We need the cap for a keyboard's space bar, 500 a year. Heights are above the switch plate with the key at rest; the key travels 3.5 mm down.

In the middle is the switch stem, its top at 10 mm, with a socket 4.5 mm along the key, 2.2 mm across and 4.5 mm deep. The switch's fixed housing round it, 14 mm along the key by 13 mm at the plate, rises to 6 mm. At 76.2 mm to each side stands a guide peg, 3.8 mm fore and aft by 2.0 mm, 4.1 mm over its crush ribs and 3.8 mm tall, its tip at 15.7 mm. The cap rests on all three and must pull off by hand.

Fixed clips round the pegs rise to 8.3 mm within 5.4 mm of the centreline, and to 2.4 mm further out. The bar's space among its neighbours is 171.45 x 19.05 mm, and its ends can slew by 0.22 mm. Thumbs hit it anywhere with up to 20 N. Keep it light, since its weight comes off the return spring.

ABS, injection-moulded, gives a tough cap with 1.7 mm side walls. The base is 170.6 x 18.2 mm, which leaves about 0.4 mm a side in its space, nearly twice the 0.22 mm of slew. The top is dished for the thumb.

The centre post enters the stem by 3.2 mm and stops on shoulders. Its core is 0.2 mm smaller than the socket, and six crush ribs do the gripping, so only they need tuning. The two peg sockets are 4.0 x 2.2 mm, with flared mouths that find the pegs as the bar is pressed straight down.

Fully pressed, the rim is 3.3 mm above the plate, and the peg sockets end at 8.8 mm, 0.5 mm over the clips. The centre post's shoulders come down to 6.5 mm, 0.5 mm over the switch housing. A 20 N blow halfway between stem and peg gives 20 x 76.2 / 4 = 381 N·mm. The two long walls alone take that at about 9 MPa, well within ABS.

The part in FreeCAD (millimetres):

```python
"""Space bar. z = 0 is its rim, 6.8 mm above the switch plate with the key at rest."""

import math

import FreeCAD as App
import Part
from FreeCAD import Vector

PITCH = 19.05
B = "black"
ROWS = [[2] * 10,
        [2, *[B] * 16, 2],
        [2, 1.5, *[B] * 12, 1, 1.5, 2],
        [2, 1.75, *[B] * 11, 2, 1.25, 2],
        [1, 1.25, 2, *[B] * 10, 2, 1.25, 1.25, 1.25],
        [1, 1, 1, 1.75, 9, 1.75, 1, 1, 1, 1.5]]
BAR = max(ROWS[-1])
MOUNT = (4.5, 2.2)
CAP_GAP, CAP_EDGE_R = 0.85, 0.4
CAP_SECTIONS = [(0, 0, 0, 0.5), (6, 1, 0.25, 1.4), (11.5, 2.8, 0.6, 2.5)]
DISH_R, DISH_Z = 36, 10.6
CAP_WALL, RIB_T, DRAFT = 1.7, 1, 0.5
POST_H, SHOULDER, LEAD_IN = 3.2, (7, 4.2), 0.3
CORE_PLAY, CRUSH_R, GRIP = 0.2, 0.25, 0.1  # a post's core clears its socket; only its crush ribs are tight
ROOF_Z = DISH_Z - CAP_WALL
STAB_X = {2: 11.5, BAR: 4 * PITCH}  # clips and guide pegs, from the key's middle
INSERT_T = 2
SOCKET, SOCKET_H, SOCKET_WALL, SOCKET_R, SOCKET_FLARE = (4, INSERT_T + CORE_PLAY), 3.4, 1.2, 0.3, 0.6


def rounded_outline(x, y, z, corner, bow=0):
    """A rectangle at z with half sizes x and y, its corners rounded and its sides bowed outwards."""
    if bow:
        # the corner's arc touches the arcs of the end and the side from within
        end_r, side_r = ((size ** 2 + bow ** 2) / (2 * bow) for size in (y, x))
        end_centre = Vector(x + bow - end_r, 0, z)
        side_centre = Vector(0, y + bow - side_r, z)
        toward = side_centre - end_centre
        gap = toward.Length
        toward.normalize()
        along = ((end_r - corner) ** 2 - (side_r - corner) ** 2 + gap ** 2) / (2 * gap)
        off = math.sqrt((end_r - corner) ** 2 - along ** 2)
        centre = end_centre + toward * along + Vector(-toward.y, toward.x, 0) * off
        to_end = (centre - end_centre).normalize()
        to_side = (centre - side_centre).normalize()
    else:
        centre = Vector(x - corner, y - corner, z)
        to_end, to_side = Vector(1, 0, 0), Vector(0, 1, 0)

    end = centre + to_end * corner
    middle = centre + (to_end + to_side).normalize() * corner
    side = centre + to_side * corner
    half = [
        (Vector(end.x, -end.y, z), Vector(x + bow, 0, z), end),
        (end, middle, side),
        (side, Vector(0, y + bow, z), Vector(-side.x, side.y, z)),
        (Vector(-side.x, side.y, z), Vector(-middle.x, middle.y, z), Vector(-end.x, end.y, z)),
    ]
    edges = []
    for turn in (1, -1):
        for i, points in enumerate(half):
            a, b, c = (Vector(turn * p.x, turn * p.y, z) for p in points)
            is_corner = i % 2 == 1
            curve = Part.Arc(a, b, c) if bow or is_corner else Part.LineSegment(a, c)
            edges.append(curve.toShape())
    return Part.Wire(edges)


def cap_form(units, wall=0):
    """A cap's solid form, from its square base to its dished cushion top; with wall, the hollow inside it."""
    sections = []
    for z, inset, bow, corner in CAP_SECTIONS:
        x, y = ((size * PITCH - CAP_GAP) / 2 - inset - bow - wall for size in (units, 1))
        sections.append(rounded_outline(x, y, z, corner, bow))
    form = Part.makeLoft(sections, True, False, False, 8)

    if wall:
        above = Part.makeBox(units * PITCH, PITCH, DISH_Z,
                             Vector(-units * PITCH / 2, -PITCH / 2, DISH_Z - wall))
        form = form.cut(above)
        roof = max(form.Faces, key=lambda face: face.CenterOfMass.z)
        return form.makeFillet(CAP_EDGE_R, roof.Edges)

    half, diagonal = (units - 1) * PITCH / 2, DISH_R * math.sqrt(0.5)
    axis_z = DISH_Z + DISH_R
    left, right = Vector(-half - DISH_R, 0, axis_z), Vector(half + DISH_R, 0, axis_z)
    low_left, low_right = Vector(-half, -DISH_R, axis_z), Vector(half, -DISH_R, axis_z)
    profile = Part.Wire([
        Part.Arc(left, Vector(-half - diagonal, -diagonal, axis_z), low_left).toShape(),
        Part.LineSegment(low_left, low_right).toShape(),
        Part.Arc(low_right, Vector(half + diagonal, -diagonal, axis_z), right).toShape(),
        Part.LineSegment(right, left).toShape(),
    ])
    dish = Part.Face(profile).revolve(Vector(0, 0, axis_z), Vector(1, 0, 0), 360)
    form = form.cut(dish)
    brim = [edge for edge in form.Edges
            if isinstance(edge.Curve, Part.BSplineCurve) and edge.CenterOfMass.z > DISH_Z]
    return form.makeFillet(CAP_EDGE_R, brim)


def ribbed_post(socket, height, side_pitch):
    """A post for that socket, standing on its tip: a crush rib on each end and two on each side."""
    along, across = (size + GRIP - 2 * CRUSH_R for size in socket)
    length, width = (size - CORE_PLAY for size in socket)
    post = Part.makeBox(length, width, height, Vector(-length / 2, -width / 2, 0))
    tip = min(post.Faces, key=lambda face: face.CenterOfMass.z)
    post = post.makeChamfer(LEAD_IN, tip.Edges)

    profile = [(0, LEAD_IN), (CRUSH_R / 4, LEAD_IN), (CRUSH_R, 3 * LEAD_IN), (CRUSH_R, height), (0, height),
               (0, LEAD_IN)]
    rib = Part.Face(Part.makePolygon([Vector(r, 0, z) for r, z in profile]))
    rib = rib.revolve(Vector(0, 0, 0), Vector(0, 0, 1), 360)
    ribs = []
    for x, y in [(-along / 2, 0), (-side_pitch / 2, -across / 2), (-side_pitch / 2, across / 2)]:
        placed = rib.translated(Vector(x, y, 0))
        ribs += [placed, placed.rotated(Vector(0, 0, 0), Vector(0, 0, 1), 180)]
    return post.multiFuse(ribs)


def drafted(section, z, top):
    """A solid from z up to top, widening by the draft; section(z, grow) draws its outline at z, wider by grow."""
    grow = 2 * (top - z) * math.tan(math.radians(DRAFT))
    return Part.makeLoft([section(z, 0), section(top, grow)], True)


def shoulder_section(z, grow):
    """Shoulders that bear on the stem's top."""
    rib_x = (MOUNT[0] - RIB_T) / 2
    rib_half = (RIB_T + grow) / 2
    end_x, rib_y = ((size + grow) / 2 for size in SHOULDER)
    core_y = (MOUNT[1] - CORE_PLAY + grow) / 2
    quarter = [(end_x, rib_half), (rib_x + rib_half, rib_half), (rib_x + rib_half, rib_y),
               (rib_x - rib_half, rib_y), (rib_x - rib_half, core_y)]
    half = quarter + [(-x, y) for x, y in reversed(quarter)]
    points = half + [(-x, -y) for x, y in half]
    return Part.makePolygon([Vector(x, y, z) for x, y in points + points[:1]])


def socket_section(z, grow):
    """The outside of a guide peg's socket."""
    length, width = (size + 2 * SOCKET_WALL + grow for size in SOCKET)
    return rounded_outline(width / 2, length / 2, z, SOCKET_WALL + grow / 2)


def cap_fittings(units):
    """What hangs from a cap's roof: the post, and a wide cap's sockets for its guide pegs."""
    top, rib_pitch = ROOF_Z + CAP_WALL / 2, MOUNT[0] - RIB_T
    fittings = ribbed_post(MOUNT, POST_H, rib_pitch).fuse(drafted(shoulder_section, POST_H, top))
    if units in STAB_X:
        length, width = SOCKET
        mouth_z = ROOF_Z - SOCKET_H
        hole = Part.Face(rounded_outline(width / 2, length / 2, mouth_z, SOCKET_R))
        hole = hole.extrude(Vector(0, 0, SOCKET_H))
        x, y = (width + SOCKET_WALL) / 2, (length + SOCKET_WALL) / 2
        socket = drafted(socket_section, mouth_z, top).cut(hole)
        mouth = []
        for edge in socket.Edges:
            middle = edge.CenterOfMass
            if abs(middle.x) < x and abs(middle.y) < y and abs(middle.z - mouth_z) < 0.1:
                mouth.append(edge)
        socket = socket.makeChamfer(SOCKET_FLARE, mouth)
        fittings = fittings.multiFuse(
            [socket.translated(Vector(side * STAB_X[units], 0, 0)) for side in (-1, 1)])
    return fittings


units = BAR

cap = cap_form(units).cut(cap_form(units, CAP_WALL)).fuse(cap_fittings(units))

# where the fittings meet the roof, but not the sockets' insides
low, high = ROOF_Z - 0.01, ROOF_Z + 0.01
reach = STAB_X[units] + SOCKET[0]
inside_x, inside_y = (SOCKET[1] + SOCKET_WALL) / 2, (SOCKET[0] + SOCKET_WALL) / 2
seams = []
for edge in cap.Edges:
    middle = edge.CenterOfMass
    x, y = abs(middle.x), abs(middle.y)
    inside = abs(x - STAB_X[units]) < inside_x and y < inside_y
    if low < middle.z < high and x < reach and y < SOCKET[0] and not inside:
        seams.append(edge)
cap = cap.makeFillet(CAP_EDGE_R, seams)

result = cap
Part.show(result)
```
